A small motor in a balance lifts and lowers a test weight through a cam and a hinged fork. This part holds motor, cam, fork and limit switch in line.

Datum: the chassis face below is height 0, and the fork's pivot is y = 0, rearward positive. M3 threads in the chassis lie on the centre line at y = 0 and 28. The fork's cheeks are 28 mm apart outside and turn on a 3 mm pin at height 35.

The camshaft runs across at y = 25, height 35.7. On the left is the gear motor, with a 4 mm boss and two M1.6 threads 9 mm apart. On the right is the cam's 11.85 mm journal; its eccentric reaches 5.8 mm from the axis. The fork loads the cam with 14 N, five sixths of it on the journal. A switch with M2 screws 6.5 mm apart sits at height 26 under the shaft, and needs setting.

The cover slopes from height 42 at y = -10 to 56 at y = 4. 3,000 a year.

Shaft and pivot need support on both sides, which a U of sheet gives in one piece. I use 2 mm stainless 304, laser cut and bent twice; it needs no coating. The walls stand 29 mm apart, so the fork has 0.5 mm on each side.

The left wall carries the motor, with a 4.2 mm hole for its boss and two of 1.8 mm for its screws. In the right wall a 12 mm hole is the cam's bearing. About 12 N on 2 x 11.85 mm is 0.5 MPa, light for slow turning. The eccentric passes through the same hole, so the cam goes in from outside. An M3 thread beside it, 8.8 mm from the axis, takes a screw with a 7 mm washer. The washer laps the journal by 0.6 mm and keeps the cam in; the screw's 5.7 mm head alone would just miss it.

The right wall rises higher to close round the bearing. Its front part is cut down, because at full height that corner would meet the sloping cover.

The switch sits in short upright slots, so its height can be set. Two 4.2 mm holes opposite let a screwdriver through.

The model, in build123d:

```python
"""Drive bracket, drawn where it stands in the balance: the brief's height 0, the chassis face, is z = 28.5 here, and its y = 0, the fork's pivot, is y = -58."""

from math import radians, tan
from build123d import *

DRAFT = 1
FACE_RIGHT = Rot(0, 90, 0)
PLATE_TOP = 28.5
WEIGHT_Z = 72
DRIVE_T, BRACKET_HALF, BRACKET_Y, BRACKET_SCREWS = 2, 16.5, (-65, -24), [(0, -58), (0, -30)]
FORK_AT = (-58, 63.5)
PIN_HOLE = 3.05
CAM_Y = -33
CAM_D = 10
THROW = 0.8
NOSE_R = 4.1
JOURNAL_D = 12
CAM_Z = WEIGHT_Z - DRIVE_T - CAM_D / 2 - THROW
MOTOR_PITCH = 9
TRIP_PITCH = 6.5
TRIP_SLOT = (3.4, 2.2)
TRIP_Z = CAM_Z - NOSE_R - 5.6  # the cam's nose presses the switch when the weight is parked


def block(x0, x1, y0, y1, z0, z1, angle=DRAFT):
    """A box that narrows from z0 to z1; a negative angle widens it."""
    d = 2 * abs(z1 - z0) * tan(radians(angle))
    ends = [Wire.make_rect(abs(x1 - x0) - less, abs(y1 - y0) - less).moved(Pos((x0 + x1) / 2, (y0 + y1) / 2, z)) for z, less in ((z0, 0), (z1, d))]
    return Solid.make_loft(ends, ruled=True)


def peg(at, d, z0, z1, angle=DRAFT):
    """A round boss or core pin that narrows from z0 to z1; a negative angle widens it."""
    h, plane = abs(z1 - z0), Plane((*at, z0), z_dir=(0, 0, z1 - z0))
    return Solid.make_cone(d / 2, d / 2 - h * tan(radians(angle)), h, plane) if angle else Solid.make_cylinder(d / 2, h, plane)


def folded(thickness, length, *corners, radius=None):
    """Sheet along Y, bent at an inner radius of one thickness unless given; the corners (x, z) are on its middle line."""
    with BuildPart() as sheet:
        with BuildSketch(Plane.XZ):
            with BuildLine() as line:
                FilletPolyline(*corners, radius=(radius or thickness) + thickness / 2)
            trace(line.edges(), line_width=thickness)
        extrude(amount=length / 2, both=True)
    return sheet.part.clean()


BRACKET_TOP, BEARING_TOP, BEARING_Y, KEEPER = 69.5, 74, -48, (CAM_Y - 8.8, CAM_Z)  # the left wall holds the motor, the right one the cam's journal
MOTOR_SCREWS = [(CAM_Y + s * MOTOR_PITCH / 2, CAM_Z) for s in (-1, 1)]
TRIP_SCREWS, DRIVER_HOLE = [(CAM_Y + s * TRIP_PITCH / 2, TRIP_Z) for s in (-1, 1)], 4.2  # a driver reaches them through the right wall

x, z, (y0, y1) = BRACKET_HALF - DRIVE_T / 2, PLATE_TOP + DRIVE_T / 2, BRACKET_Y
with BuildPart() as bracket:
    add(Pos(0, (y0 + y1) / 2) * folded(DRIVE_T, y1 - y0, (-x, BRACKET_TOP), (-x, z), (x, z), (x, BEARING_TOP)))
    add([block(0, BRACKET_HALF, y0, BEARING_Y, BRACKET_TOP, BEARING_TOP, 0)] + [peg(at, 3.4, PLATE_TOP, PLATE_TOP + DRIVE_T, 0) for at in BRACKET_SCREWS], mode=Mode.SUBTRACT)
    with BuildSketch(Plane.YZ):
        for places, d in (([(CAM_Y, CAM_Z)], 4.2), (MOTOR_SCREWS, 1.8)):
            with Locations(*places):
                Circle(d / 2)
        with Locations(*TRIP_SCREWS):  # the switch is set in these slots
            SlotOverall(*TRIP_SLOT, rotation=90)
    extrude(amount=-BRACKET_HALF, mode=Mode.SUBTRACT)
    with BuildSketch(Plane.YZ):
        for places, d in (([(CAM_Y, CAM_Z)], JOURNAL_D), ([KEEPER], 3), (TRIP_SCREWS, DRIVER_HOLE)):  # M3 for the screw whose washer keeps the cam in
            with Locations(*places):
                Circle(d / 2)
    extrude(amount=BRACKET_HALF, mode=Mode.SUBTRACT)
    with Locations(Pos(0, *FORK_AT) * FACE_RIGHT):
        Cylinder(PIN_HOLE / 2, 2 * BRACKET_HALF, mode=Mode.SUBTRACT)

result = bracket.part
```
